A hand orthosis steadies the thumb with a passive splint in three segments. This is the first, on the thumb's metacarpal. Datum: x to the tip, z out of the thumb's back, with the skin's crown at z = -1.5; mm.

- Skin radius 9.5 at x = 0, 13.5 at x = 20, 15.5 at x = 44.
- The next segment slides ±2 along x on a shoulder screw, 3 across, at x = 50.5, its 5 mm head towards the skin. Its groove is 12 wide, with the roof at z = 3; it is solid from 8.5 ahead of the screw.
- A strap 9.5 wide is sewn on at (7, 12, -6), facing outwards 52° from the crown and running forwards and down.
- A strap 11 wide is sewn on at (15, -14, -12), on the inner side, running up the flank.
- A 2 mm elastic cord along the +y flank draws the next segment back.
- 18 N on the thumb's pad, 47 ahead of the screw.

The load on the pad sizes the tongue that reaches into the next segment. With the slide fully out, its weakest section is 4 mm behind the screw, where the slot for the head takes out 5.6 mm of width. There 18 N × 51 mm = 918 N mm acts on about 22 mm³, which gives 42 MPa. That takes a tongue of 11.4 by 4.6 mm; it runs back into the shell in a rounded ramp instead of ending at the edge.

The shell is a 1.5 mm saddle that widens with the thumb. It is sintered in PA12 with its crown up, so that the tongue lies within the layers.

Each strap gets a flat 1.6 mm thick with four stitch holes. The one on the -y side lies off the shell's edge, so a wedge joins it. Two guides with a 2.2 mm bore lead the elastic cord. The flat of the +y strap sets the place of the rear one: at x = 12 the flat would nick its bore and stand across it 0.8 mm behind the guide, which leaves no room for the cord's end and its knot. So the guide stands 5 mm further forward, at x = 17, where the shell's outer radius is 14.5; that leaves 5 mm behind it. Each flank also has a 14 by 2.6 mm slot, and the other flank has guides of its own.

The model, in CadQuery:

```python
"""Thumb shell. Lies on the thumb's metacarpal, with a strap slot in each flank and cord guides."""

import math
import cadquery as cq

HUB_HEIGHT = 60.1
PLAY = 0.3  # a side, between sintered pieces that slide on each other
CORD_HOLE = 1.5
GUIDE_D = 3.5
STITCH_D = 1.2
PIVOT_HEAD = (5, 0.8)
PIVOT_SHOULDER = (3, 1.4)
PALM_Z = -19
THUMB_SECTIONS = [(0, 11, 48), (20, 15, 58), (44, 17, 58)]  # x, radius, half angle
THUMB_EYES = [(17, 14.5, 36), (39, 16.7, 30)]  # x, radius, angle; the elastic cord's knot has room between the rear guide and the +y strap's flat
THUMB_BAND = 2
THUMB_WALL, THUMB_TONGUE, THUMB_RISE, THUMB_TRAVEL, THUMB_ROOT = 1.5, (11.4, 4.6), 2.9, 2, 22
THUMB_JOINTS = (50.5, 15)
X, Y, Z = (1, 0, 0), (0, 1, 0), (0, 0, 1)
ORIGIN = (0, 0, 0)
ARM = cq.Location((0, 0, HUB_HEIGHT))
THUMB = ARM * cq.Location((-22, -85, 5), Z, -134) * cq.Location(ORIGIN, Y, 14) * cq.Location(ORIGIN, X, 84)

STRAP_THICK, STRAP_LAP, STITCHES = 1, 8, (4, 7)
# place, x and z of the straight run that is sewn to the shell, width, drop from that run to the strap's lying face
STRAPS = {
    "back": (ARM * cq.Location((-23.5, -94, 13.5), Z, -90) * cq.Location(ORIGIN, X, 28), [(-1, -0.5), (14, 4.2)], 9.5, 0),
    "heel": (ARM * cq.Location((26, -133, PALM_Z), Z, 146), [(35, -3), (62, 8.3)], 11, STRAP_THICK),
}


def polar(radius, angle):
    """A point at an angle from the upright."""
    return radius * math.sin(math.radians(angle)), radius * math.cos(math.radians(angle))


def block(place, x, y, z):
    """A box between two values of x, y and z."""
    corner = place * cq.Location((min(x), min(y), min(z)))
    return cq.Workplane(cq.Plane(corner)).box(abs(x[1] - x[0]), abs(y[1] - y[0]), abs(z[1] - z[0]), centered=False)


def about(size):
    return (-size / 2, size / 2)


def round_x(d, x, y, z):
    return cq.Workplane("YZ", origin=(x[0], y, z)).circle(d / 2).extrude(x[1] - x[0])


def sector(x, radius, angle):
    """Section of the shell: part of a ring, with its top at z = 0."""
    inner = radius - THUMB_WALL
    return (
        cq.Workplane("YZ", origin=(x, 0, -radius))
        .moveTo(*polar(inner, -angle))
        .threePointArc((0, inner), polar(inner, angle))
        .lineTo(*polar(radius, angle))
        .threePointArc((0, radius), polar(radius, -angle))
        .close()
        .val()
    )


def eyelet(part, radius, angle, x, bore=CORD_HOLE):
    """A short cord guide along x, on a shell of that outer radius."""
    y, z = polar(radius + bore / 2 - 0.1, angle)
    z -= radius
    part = part.union(round_x(GUIDE_D - CORD_HOLE + bore, x, y, z))
    return part.cut(round_x(bore, (x[0] - 0.5, x[1] + 0.5), y, z))


def strap_section(name, end):
    """The place of a strap's lying face at its first (0) or last (1) end: x along it, z through it."""
    place, run, _, drop = STRAPS[name]
    (x0, z0), (x1, z1) = run
    x, z = run[end]
    slope = math.degrees(math.atan2(z1 - z0, x1 - x0))
    return THUMB.inverse * place * cq.Location((x, 0, z), Y, -slope) * cq.Location((0, 0, -drop))


def strap_land(part, name, end):
    """A flat under the first (0) or last (1) end of a strap, with room for the strap and stitch holes."""
    place = strap_section(name, end)
    width = STRAPS[name][2]
    x = (-STRAP_LAP, 0.5) if end else (-0.5, STRAP_LAP)
    y = about(width + 1)
    middle = place * cq.Location((STRAP_LAP / 2 * (1 - 2 * end), 0, 0))
    holes = cq.Workplane(cq.Plane(middle)).rarray(*STITCHES, 2, 2).circle(STITCH_D / 2).extrude(3, both=True)
    return (
        part.union(block(place, x, y, (-1.6, 0)))
        .cut(block(place, (x[0] - 4 * end, x[1] + 4 * (1 - end)), y, (0, 3)))
        .cut(holes)
    )


def thumb_tongue(start, joint):
    """A tongue with a slot, which slides under the cover of the next segment. Its top is z = THUMB_RISE."""
    top_face = cq.Location((0, 0, THUMB_RISE))
    part = block(top_face, (start, joint + THUMB_TRAVEL + 4), about(THUMB_TONGUE[0]), (-THUMB_TONGUE[1], 0))
    for top, wide in ((0, PIVOT_SHOULDER[0] + PLAY), (PLAY - PIVOT_SHOULDER[1], PIVOT_HEAD[0] + 2 * PLAY)):
        slot = (
            cq.Workplane("XY", origin=(joint, 0, THUMB_RISE + top))
            .slot2D(2 * THUMB_TRAVEL + wide, wide)
            .extrude(-THUMB_TONGUE[1])
        )
        part = part.cut(slot)
    return part


length, radius, angle = THUMB_SECTIONS[-1]

# the tongue runs out into the shell in a rounded ramp
root = (
    cq.Workplane("XZ")
    .polyline([(THUMB_ROOT, -1.3), (length - 5, -1.3), (length - 5, THUMB_RISE), (length - 9, THUMB_RISE), (THUMB_ROOT, -0.3)])
    .close()
    .extrude(THUMB_TONGUE[0], both=True)
    .intersect(
        cq.Workplane("XY", origin=(length, 0, 0))
        .slot2D(2 * (length - THUMB_ROOT), THUMB_TONGUE[0])
        .extrude(THUMB_TONGUE[1], both=True)
    )
)

part = cq.Workplane(obj=cq.Solid.makeLoft([sector(x, r, a) for x, r, a in THUMB_SECTIONS]))
for s in (-1, 1):
    flank = cq.Location((32, 0, -16.3), X, -s * 46) * cq.Location(ORIGIN, Z, s * 2)
    part = part.cut(cq.Workplane(cq.Plane(flank)).slot2D(14, 2.6).extrude(2 * radius))
    for x, r, a in THUMB_EYES:
        part = eyelet(part, r, s * a, (x - 1.5, x + 1.5), THUMB_BAND + 0.2 if s > 0 else CORD_HOLE)
part = eyelet(part, radius, -angle + 10, (length - 3.5, length - 0.5))
part = part.union(thumb_tongue(length - 6, THUMB_JOINTS[0])).union(root)
part = strap_land(part, "back", 0)
part = strap_land(part, "heel", 1)

# a wedge joins that flat to the shell's edge
wedge = (
    cq.Workplane(cq.Plane(strap_section("heel", 1) * cq.Location(cq.Plane.named("YZ", (0.3, 0, 0)))))
    .polyline([(-6, -1.6), (6, -1.6), (6, -1.2), (-6, 3.8)])
    .close()
    .extrude(4)
)

result = part.union(wedge)
```
